One inner arm of a folding drone also carries the mast of a satellite receiver. Distances run outward from the arm's inner end, which rests on a stop.
- Clamps with octagonal seats, 37 across flats, corner radius 5, centred at 6 and 62.
- An M3 key screw enters from above at 6.
- A hinge socket, octagonal, 37.5 across flats with a wall of 2.25, covers the arm from 199 to its end stop at 249. It is glued and held by 4 mm blind rivets with a grip of 3 to 5: at 212 on all four main sides, at 242 on top, underneath and on the side away from the pivot.
- The mast's foot sits on top at 147 with a 9.6 mm spigot, through which a 3 mm lead enters. Three more leads run the whole length.
- The body's seal ends at 86. Rain that gets in beyond it must run out. Inside the tube, a grommet and poured sealant close the bore round the leads from 9 to 20.
- Load: 125 N upward at 640.
- Quantity: 120 a year.

The seats fix the outside, so what remains is the wall, the alloy and the holes. A constant octagon with 249 mm of length is a job for an extrusion, sawn and drilled. 6063-T6 extrudes cleanly in thin walls.

With a 1.5 mm wall the tube bends hardest at the outer clamp: 125 N x 0.578 m = 72 N m, about 50 MPa if I count it as a round tube. The mast's 10 mm hole lies farther out, where 62 N m is left, but it cuts the top flat. Beside it I get about 60 MPa before the hole's own stress peak, against a yield of some 170. The same wall and the socket's 2.25 make 3.75 mm, within the rivets' grip.

The seven rivet holes are 4.1 mm and the key hole 3.1, so that the screw fits closely. The 10 mm hole gives the spigot 0.2 mm all round. A 3 mm drain goes underneath at 100, outside the seal, so water in the tube runs out there. What runs past it while the arm slopes toward the body is stopped by the sealed grommet, and drains once the arm is level.

The part in FreeCAD (millimetres):

```python
"""Mast tube. x = 0 at its inner end, z up, the pivot on the +y side.

SOCKET_TO and RIVETS count from the pivot, the other places from the drone's centre, 60 inside the tube's end.
"""

import math

import FreeCAD as App
import Part
from FreeCAD import Vector

FOLD_R = 323
CLAMP_STATIONS = (66, 122)
KEY_HOLE = 3.1
OCT_AF, OCT_WALL, OCT_CORNER, OCT_FROM = 37, 1.5, 5, 60
SOCKET_TO = -14
RIVETS = (-51, -21)
ARM_DRAIN = (160, 3)  # place and diameter of the drain underneath, outside the body's seal
MAST_R = 207
MAST_WAY = 10


def octagon(across, radius, length):
    r = across / 2 / math.cos(math.radians(22.5))
    angles = [math.radians(22.5 + 45 * i) for i in range(8)]
    points = [Vector(0, r * math.cos(a), r * math.sin(a)) for a in angles]
    bar = Part.Face(Part.makePolygon(points + points[:1])).extrude(Vector(length, 0, 0))
    corners = [e for e in bar.Edges if e.BoundBox.XLength > length / 2]
    return bar.makeFillet(radius, corners)


OCT_L = FOLD_R + SOCKET_TO - OCT_FROM
RIVET_HOLE = 4.1
RIVET_PLACES = [*[(face, x) for face in (0, 90, 180) for x in RIVETS], (270, RIVETS[0])]  # on top, on the side away from the pivot (-y) and underneath; then one on the pivot's side (+y)


def hole(diameter, x, face=0):
    """A drill through one wall; face is the turn about x from the top."""
    out = App.Rotation(Vector(1, 0, 0), face).multVec(Vector(0, 0, 1))
    return Part.makeCylinder(diameter / 2, 8, Vector(x, 0, 0) + out * (OCT_AF / 2 - 4), out)


def make_inner_tube():
    tube = octagon(OCT_AF, OCT_CORNER, OCT_L)
    tube = tube.cut(octagon(OCT_AF - 2 * OCT_WALL, OCT_CORNER - OCT_WALL, OCT_L))
    holes = [hole(RIVET_HOLE, FOLD_R + x - OCT_FROM, a) for a, x in RIVET_PLACES]
    holes.append(hole(KEY_HOLE, CLAMP_STATIONS[0] - OCT_FROM))
    holes.append(hole(ARM_DRAIN[1], ARM_DRAIN[0] - OCT_FROM, 180))
    return tube.cut(holes)


result = make_inner_tube().cut(hole(MAST_WAY, MAST_R - OCT_FROM))
Part.show(result)
```
